Two strip brushes in each half of a floor grommet need a carrier that also props up the frame's lip under a 1000 N footstep. With the seam at y = 0 and the base plate at z = 0, the lip's underside is at z = 22, with a recess 2.4 mm wide and 0.8 mm deep at y = −73. The long wall is 2.5 mm thick; its inner face starts at y = −88.9, leans inward 5° and meets the lip in a 0.8 mm radius. Rivets of 3.2 mm with 4.8 mm grip come through it at x = ±94, z = 13. The walls beyond the holder's ends stand 227 mm apart. Both spines are 4.7 mm wide, 5.1 mm deep and 225.5 mm long. The upper brush is 79 mm from spine back to tip, rises 1° and must pass the seam by 2 mm; the 66 mm lower one rises 3° beneath it. Cables rub the lower front edge, and brush static must drain through the part. Yearly need: 80,000.

A constant section with two undercut channels suits an extrusion, in 6063 aluminium. I leave it bare so that it conducts from the spines.

The spine backs sit at y = −77, which puts the 79 mm brush 2 mm past the seam. Each channel is 5.1 x 5.6 mm, with play for the spine's tolerance. Its 3.4 mm mouth overlaps the spine by 0.65 mm a side, so a cable cannot drag the brush out. The brushes slide in from the end, and 3 mm of each channel end is staked down on them.

The section fills the full 22 mm between plate and lip, with walls of 1.3 mm. A 1.6 mm rib on top enters the lip's recess. Behind the channels, a hollow chamber gives the blind rivets room; a band 2.3 mm thick there makes up the 4.8 mm grip with the wall. An 8 mm radius on the lower front edge keeps cables off a corner.

The model, in CadQuery:

```python
"""Brush holder. The holder as set: at both ends the walls of the channels are staked down on their spines."""

from math import cos, radians, sin, tan
import cadquery as cq

FLANGE, RISE = 5, 20
HOOD_W = 182
SLOPE = 5
WALL = 2.5
LIP = 3
COVE = 0.8
GROOVE_Y, GROOVE_W, GROOVE_DEPTH = 73, 2.4, 0.8  # recess for the holder's rib
PLAY = 0.2
TOP = FLANGE + RISE
ROOF = TOP - LIP
LEAN = tan(radians(SLOPE))
ROOM_Y = HOOD_W / 2 + FLANGE * LEAN - WALL / cos(radians(SLOPE))
GRIP = 4.8
RIVET_HOLE = 3.3
WALL_RIVET_X, WALL_RIVET_Z = 94, 13
WALL_RIVETS = cq.Plane(
    origin=(0, -HOOD_W / 2 + (WALL_RIVET_Z - FLANGE) * LEAN, WALL_RIVET_Z),
    xDir=(1, 0, 0),
    normal=(0, -cos(radians(SLOPE)), sin(radians(SLOPE))),
)
BRUSH_L = 225.5
SPINE_W = 4.7
SPINE_H = 5.1
SPINE_CORNER, SPINE_CURL = 1.6, 1.1  # its edges are closed over the filaments
UPPER_TILT = 1
LOWER_TILT = 3
HOLDER_WALL, CHANNEL_Y, CHANNEL_PITCH = 1.3, 77, 6.6
CHANNEL_W, CHANNEL_H = SPINE_W + 0.4, SPINE_H + 0.5  # takes the largest spine of its size
MOUTH_W, MOUTH_L, HOLDER_CORNER = 3.4, 1.3, 0.25
BELLY, RIVET_LAND = 8, 8  # the round that cables run over; width of the thicker band that takes the rivets
STAKE_L = 3  # the staked metal is drawn without the punch's dent
CHANNEL_Z = ROOF - HOLDER_WALL - CHANNEL_W / 2
CHANNELS = [
    cq.Location((0, -CHANNEL_Y, CHANNEL_Z - i * CHANNEL_PITCH), (1, 0, 0), tilt)
    for i, tilt in enumerate((UPPER_TILT, LOWER_TILT))
]


def holder_body(inset):
    """The holder's bar, which stands on the plate and carries the frame's lip, or the bar so far inside it."""
    front, low, high = -CHANNEL_Y + CHANNEL_H + MOUTH_L - inset, inset, ROOF - inset
    back = -ROOM_Y + inset / cos(radians(SLOPE))
    return (
        cq.Workplane("YZ")
        .workplane(offset=-BRUSH_L / 2)
        .polyline([(back + low * LEAN, low), (front, low), (front, high), (back + high * LEAN, high)])
        .close()
        .extrude(BRUSH_L)
        .faces("<Z").edges(">Y").fillet(BELLY - inset)
    )


def holder_blank():
    """Two lipped channels (fine brush, coarse brush) before a chamber for the rivets, over a round belly."""
    channel_block = cq.Workplane().box(BRUSH_L, ROOF, ROOF, centered=(True, False, False)).translate(
        (0, -CHANNEL_Y - HOLDER_WALL, CHANNEL_Z - CHANNEL_PITCH - CHANNEL_W / 2 - HOLDER_WALL)
    )
    land = cq.Workplane().box(BRUSH_L, 2 * (GRIP - WALL), RIVET_LAND).val().moved(
        cq.Location((0, -ROOM_Y + WALL_RIVET_Z * LEAN, WALL_RIVET_Z), (1, 0, 0), -SLOPE)
    )
    chamber = holder_body(HOLDER_WALL).cut(channel_block).cut(cq.Workplane(obj=land))

    rib = cq.Workplane().box(BRUSH_L, GROOVE_W - 4 * PLAY, 2 * (GROOVE_DEPTH - PLAY)).translate((0, -GROOVE_Y, ROOF))
    holder = holder_body(0).faces(">Z").edges("<Y").chamfer(COVE).cut(chamber).union(rib)

    channel = (
        cq.Workplane()
        .box(BRUSH_L, CHANNEL_H, CHANNEL_W, centered=(True, False, True))
        .union(cq.Workplane().box(BRUSH_L, 2 * SPINE_H, MOUTH_W, centered=(True, False, True)))
    )
    for place in CHANNELS:
        holder = holder.cut(cq.Workplane(obj=channel.val().moved(place)))

    # the belly's arcs need no more rounding
    belly_y = -CHANNEL_Y + CHANNEL_H + MOUTH_L - BELLY
    holder = (
        holder.edges("|X")
        .filter(lambda e: abs(e.Center().y - belly_y) > 0.01 and abs(e.Center().z - BELLY) > 0.01)
        .fillet(HOLDER_CORNER)
    )

    rivet_holes = (
        cq.Workplane(WALL_RIVETS)
        .pushPoints([(-WALL_RIVET_X, 0), (WALL_RIVET_X, 0)])
        .circle(RIVET_HOLE / 2)
        .extrude(-(GRIP + 1))
    )
    return holder.cut(rivet_holes)


def fold(inset):
    """A stake's length of a spine, or of the fold of filaments that it holds."""
    return (
        cq.Workplane()
        .box(STAKE_L, SPINE_H - 2 * inset, SPINE_W - 2 * inset)
        .translate((0, SPINE_H / 2, 0))
        .edges("|X and <Y").fillet(SPINE_CORNER - inset)
        .edges("|X and >Y").fillet(SPINE_CURL - inset)
    )


stake = (
    cq.Workplane()
    .box(STAKE_L, CHANNEL_H + PLAY, CHANNEL_W + PLAY, centered=(True, False, True))
    .cut(fold(0))
    .cut(cq.Workplane().box(STAKE_L, 4 * SPINE_H, MOUTH_W))
)

holder = holder_blank()
for channel in CHANNELS:
    for s in (-1, 1):
        place = channel * cq.Location((s * (BRUSH_L - STAKE_L) / 2, 0, 0))
        holder = holder.union(cq.Workplane(obj=stake.val().moved(place)))

result = holder
```
